The visible end of an underwater robot, this cover closes a recess in the body shell and meets pool walls. Datum: robot's centre on the floor, x outward. At z = 88 the recess has corner circles of radius 8.8 at (123, ±38) and 5.4 at (157.5, ±84.5); its walls lean out by 0.6° toward the top. Its floor is turned about the upright at x = -48.5: on the centre line it is at z = 88 out to x = 163.5, then falls to z = 74 at x = 179.5. Near the recess's outer corners the shell ends at its skirt, an arc of radius 182.5 about the datum at z = 61, which leans in by 2°. The robot's nose is an arc of radius 232 about x = -48.5, and the lower edge is at z = 61. The deck meets the recess's inner end at z = 119.

Holes of 3.4 mm, reached from inside the shell, lie at (125, ±24) on pads at z = 100 and at (150, ±46) at z = 88. About 10 kg of robot and water strikes at 0.3 m/s. The space inside must flood as the robot sinks. It must match the painted shell. 100,000 a year.

A blow of 10 kg at 0.3 m/s is 0.45 J, which a tough ABS skin of 2.2 mm should take; that is to be tested. ABS also moulds and paints well, so the cover can match the shell.

It is an open hood. Four bosses reach down to the shell's pads and take 2.9 mm thread-forming screws from inside, so no head shows. The pilots of the inner two run up to z = 116.3, which leaves some 2.6 mm of plastic over them, close to the skin's 2.2 mm. Pilots that ended at z = 113, still deep enough for the screws, would leave 6 mm there, and sink marks in the visible top face. The pilots taper by only 0.4° a side, so that the long ones are no more than 2.53 mm wide at the mouth, where the screws must bite. Where the hood steps over the shell, its edge follows the recess floor with a 0.3 mm gap. Beside the shell's skirt the edge is drafted by 3.2°, because the mould's halves shut on each other there, and the gap widens to 0.6 mm at the foot.

Air would collect at the top, so a slot in the back wall rises to z = 115; a pocket some 4 mm high stays above it. It is 4 mm wide at its top, wider toward the foot and open there, so the mould's core forms it without a slide. In place it hides in the seam against the shell. The top face has a sunk field within a raised frame.

The part in build123d (millimetres):

```python
"""End cover."""

import functools
import math
from build123d import *

def polar(radius, angle, centre=(0, 0)):
    return centre[0] + radius * math.cos(math.radians(angle)), centre[1] + radius * math.sin(math.radians(angle))


LENGTH = 367
DRAFT = 1.0
RIB_DRAFT = 0.6
GAP = 0.3
SMALL_PILOT = 2.3
SMALL_BOSS = 6.2
SEAM_Z = 61
RIM_R, LOBE_R, WAIST_Y, WAIST_R = 182.5, 20, 138.5, 35
SKIRT_DRAFT = 2.0
LOBE = (*polar(RIM_R - LOBE_R, 55.9), LOBE_R)
WAIST = (50.5, WAIST_Y + WAIST_R, -WAIST_R)
RIM = [(0, 0, RIM_R), LOBE, WAIST]
SEAT_Z = 88
PLINTH_R = 228
NOSE_R = 232
NOSE_X = LENGTH / 2 - NOSE_R
NOSE = (NOSE_X, 0, NOSE_R)
NOSE_CORNER = (*polar(NOSE_R - 5, 21.4, (NOSE_X, 0)), 5)
COVER = [NOSE, NOSE_CORNER, (157.5, 84.5, 4.6), (123, 38, 8)]
FRAME = [(200, 107, 8), (183.2, 109.2, 8), (123.6, 38, 8)]
COVER_WALL = 2.2
WINDOW_DRAFT = 3.2  # where a cover steps over the shell's skirt, the mould's halves shut on each other
FRAME_ARC = ((155, 123.6), (182.5, 116.4), (227.5, 86.5))  # out from the nose's centre, and up
FIELD_ARC = ((176, 106.6), (205, 98.6), (226.5, 85.8))
BEVEL = ((231.4, 78), (226.5, 87))
FIELD_TOP = [(129.5, 36, 2.5), (175, 95, 3), (205, 95, 3)]
FIELD_FLOOR = [(135.5, 37, 2), (175, 93.5, 3), (204, 93.5, 3)]
FRAME_EDGE = 2.5
COVER_SCREWS = ((125, 24, 100), (150, 46, SEAT_Z))  # x, y, height of the joint
COVER_VENT_W, COVER_VENT_TOP = 4, 115  # a slot in the back wall, under the deck's edge: it lets the air out as the robot sinks


def lean(height, angle=DRAFT):
    """How far a drafted face moves sideways over that height."""
    return height * math.tan(math.radians(angle))


def both_sides(half):
    """Mirrors half an outline about the X axis."""
    whole = half + [(x, -y, r) for x, y, r in half[::-1]]
    return [c for c, before in zip(whole, whole[-1:] + whole) if c != before]


def all_round(quarter):
    """Mirrors a quarter of an outline about both axes."""
    return both_sides(quarter + [(-x, y, r) for x, y, r in quarter[::-1]])


def belt(circles, inset=0.0, z=0.0):
    """The closed outline of lines and arcs that runs round the circles, moved in by inset."""
    circles = [(x, y, r - inset) for x, y, r in circles]
    normals = []
    for (x0, y0, r0), (x1, y1, r1) in zip(circles, circles[1:] + circles[:1]):
        ratio = (r0 - r1) / math.hypot(x1 - x0, y1 - y0)
        normals.append(math.degrees(math.atan2(y1 - y0, x1 - x0) - math.acos(ratio if abs(ratio) < 1 - 1e-9 else math.copysign(1, ratio))))
    edges = []
    for k, (x, y, r) in enumerate(circles):
        start, way = normals[k - 1], math.copysign(1, r)
        sweep = way * (way * (normals[k] - start) % 360)
        arc = [Vector(*polar(r, start + sweep * f, (x, y)), z) for f in (0, 0.5, 1)]
        edges.append(Edge.make_three_point_arc(*arc))
        x1, y1, r1 = circles[(k + 1) % len(circles)]
        landing = Vector(*polar(r1, normals[k], (x1, y1)), z)
        if (landing - arc[2]).length > 1e-3:
            edges.append(Edge.make_line(arc[2], landing))
    return Wire(edges)


def rounded(corners, inset=0.0):
    """The circles of a convex polygon with rounded corners (x, y, radius), moved in by inset."""
    circles = []
    for a, b, c in zip(corners[-1:] + corners, corners, corners[1:] + corners[:1]):
        back, on = (Vector(*a[:2]) - Vector(*b[:2])).normalized(), (Vector(*c[:2]) - Vector(*b[:2])).normalized()
        radius = max(b[2] - inset, 0.4)
        centre = Vector(*b[:2]) + (back + on) * ((radius + inset) / abs(back.cross(on).Z))
        circles.append((centre.X, centre.Y, radius))
    return circles


def drafted(circles, *levels):
    """A solid on that outline through levels (z, inset)."""
    return Solid.make_loft([belt(circles, inset, z) for z, inset in levels], ruled=True)


def draped(low, high, low_z, high_z, over=0.15):
    """A solid whose slope runs from the outline low, laid on the surface low_z(x, y), to high on high_z, a little past both, and from there straight down and up."""
    rows = [[], [], [], []]
    for a, b in zip(low.edges(), high.edges()):
        spots = [[Vector(p.X, p.Y, height(p.X, p.Y)) for p, height in ((a @ (k / 6), low_z), (b @ (k / 6), high_z))] for k in range(7)]
        under, above = [p + (p - q) * over for p, q in spots], [q + (q - p) * over for p, q in spots]
        for row, points in zip(rows, ([Vector(p.X, p.Y, 40) for p in under], under, above, [Vector(p.X, p.Y, 140) for p in above])):
            row.append(Edge.make_spline(points, parameters=list(range(7))))
    return Solid.make_loft([Wire(row) for row in rows], ruled=True)


def post(d, root, tip, angle=RIB_DRAFT):
    """A round boss or core pin from z = root to z = tip, where it is d across."""
    return Solid.make_cone(d / 2 + lean(abs(tip - root), angle), d / 2, abs(tip - root), Plane((0, 0, root), x_dir=(1, 0, 0), z_dir=(0, 0, tip - root)))


def block(x0, x1, y0, y1, root, tip, angle=RIB_DRAFT):
    """A rib or pad from z = root to z = tip, where it has the sizes given."""
    ends = ((root, lean(abs(tip - root), angle)), (tip, 0))
    return Solid.make_loft([Wire.make_polygon([(x0 - g, y0 - g, z), (x1 + g, y0 - g, z), (x1 + g, y1 + g, z), (x0 - g, y1 + g, z)]) for z, g in ends], ruled=True)


def turned(*runs, x=0.0):
    """A solid of revolution about the upright at x. A run is a point (r, z), or the three points of an arc."""
    points, edges = [[Vector(x - r, 0, z) for r, z in (run if isinstance(run[0], tuple) else [run])] for run in runs], []
    for run, following in zip(points, points[1:] + points[:1]):
        if len(run) == 3:
            edges.append(Edge.make_three_point_arc(*run))
        if (run[-1] - following[0]).length > 1e-6:
            edges.append(Edge.make_line(run[-1], following[0]))
    return Solid.revolve(Face(Wire(edges)), 360, Axis((x, 0, 0), (0, 0, 1)))


def plinth(inset):
    """What is left of the shell under an end cover."""
    return turned((0, SEAT_Z - inset), (212 - inset / 2, SEAT_Z - inset), (PLINTH_R - inset, 74 - inset / 2), (PLINTH_R + 1 - inset, 30), (0, 30), x=NOSE_X)


def skirt(inset, angle=SKIRT_DRAFT):
    return drafted(all_round(RIM), (SEAM_Z - 10, inset - lean(10, angle)), (SEAM_Z + 70, inset + lean(70, angle)))


def arc_z(arc, drop=0.0):
    """The height of a surface that is turned about the nose's centre."""
    edge = Edge.make_three_point_arc(*(Vector(*p) for p in arc))
    centre, radius = edge.arc_center, edge.radius - drop
    return lambda x, y: centre.Y + math.sqrt(max(radius ** 2 - (math.hypot(x - NOSE_X, y) - centre.X) ** 2, 0))


def nose_turned(arc, drop):
    height = arc_z(arc, drop)
    curve = tuple((r, height(NOSE_X + r, 0)) for r in (arc[0][0] - 5, arc[1][0], NOSE_R + 3))
    return turned((0, curve[0][1]), curve, (NOSE_R + 3, 35), (0, 35), x=NOSE_X)


@functools.cache
def cover_body(t):
    """An end cover as a solid, t under its outer skin."""
    (r0, z0), (r1, z1) = BEVEL
    slope, side = (r0 - r1) / (z1 - z0), t * math.hypot(r0 - r1, z1 - z0) / (z1 - z0)
    outline = both_sides(COVER)
    floor, top = (rounded(both_sides(corners)[::-1], -t * 0.6) for corners in (FIELD_FLOOR, FIELD_TOP))
    edge_z = lambda drop: lambda x, y: arc_z(FRAME_ARC, drop)(min(x, 172), max(min(y, 100), -100))
    with BuildPart() as body:
        add(drafted(outline, (SEAM_Z - 10, t - lean(10, RIB_DRAFT)), (130, t + lean(130 - SEAM_Z, RIB_DRAFT))))
        add(nose_turned(FRAME_ARC, t), mode=Mode.INTERSECT)
        add(draped(belt(both_sides(FRAME), t * 0.6), belt(both_sides(FRAME), t * 0.6 + FRAME_EDGE), edge_z(t + FRAME_EDGE), edge_z(t), over=0.6), mode=Mode.INTERSECT)
        add(turned((0, 45), (r0 - side + slope * (z0 - 45), 45), (r0 - side + slope * (z0 - 135), 135), (0, 135), x=NOSE_X), mode=Mode.INTERSECT)
        add(draped(belt(floor), belt(top), lambda x, y: arc_z(FIELD_ARC, t)(min(x, 176), y * 0.8) - 1, lambda x, y: arc_z(FRAME_ARC, t)(min(x, 176), y * 0.8) + 1) - nose_turned(FIELD_ARC, t), mode=Mode.SUBTRACT)
    return body.part


def cover_window(gap):
    """What a cover leaves free for the shell under it."""
    return plinth(-gap) & skirt(-gap - GAP, WINDOW_DRAFT)


def cover_vent(grown):
    """The slot in a cover's back wall. It is open at the foot, so that the mould's core forms it."""
    x, _, radius = COVER[-1]
    half = COVER_VENT_W / 2 + grown
    return block(x - radius - grown, x - radius + COVER_WALL + 1 + grown, -half, half, SEAT_Z - 1, COVER_VENT_TOP + grown, WINDOW_DRAFT)


with BuildPart() as cover:
    add(cover_body(0))
    add(cover_body(COVER_WALL), mode=Mode.SUBTRACT)
    split(bisect_by=Plane.XY.offset(SEAM_Z))
    add(cover_window(GAP), mode=Mode.SUBTRACT)
    add(cover_vent(0), mode=Mode.SUBTRACT)
    for x, y, z in COVER_SCREWS:
        for side in (1, -1):
            add(Pos(x, side * y) * post(SMALL_BOSS - 0.4, 125, z) & cover_body(COVER_WALL / 2))
            # each pilot runs up to the skin, so that no thick spot sinks the top face
            add(Pos(x, side * y) * post(SMALL_PILOT, z - 1, arc_z(FIELD_ARC if z == SEAT_Z else FRAME_ARC, COVER_WALL)(x + 1, y), 0.4), mode=Mode.SUBTRACT)

result = cover.part
```
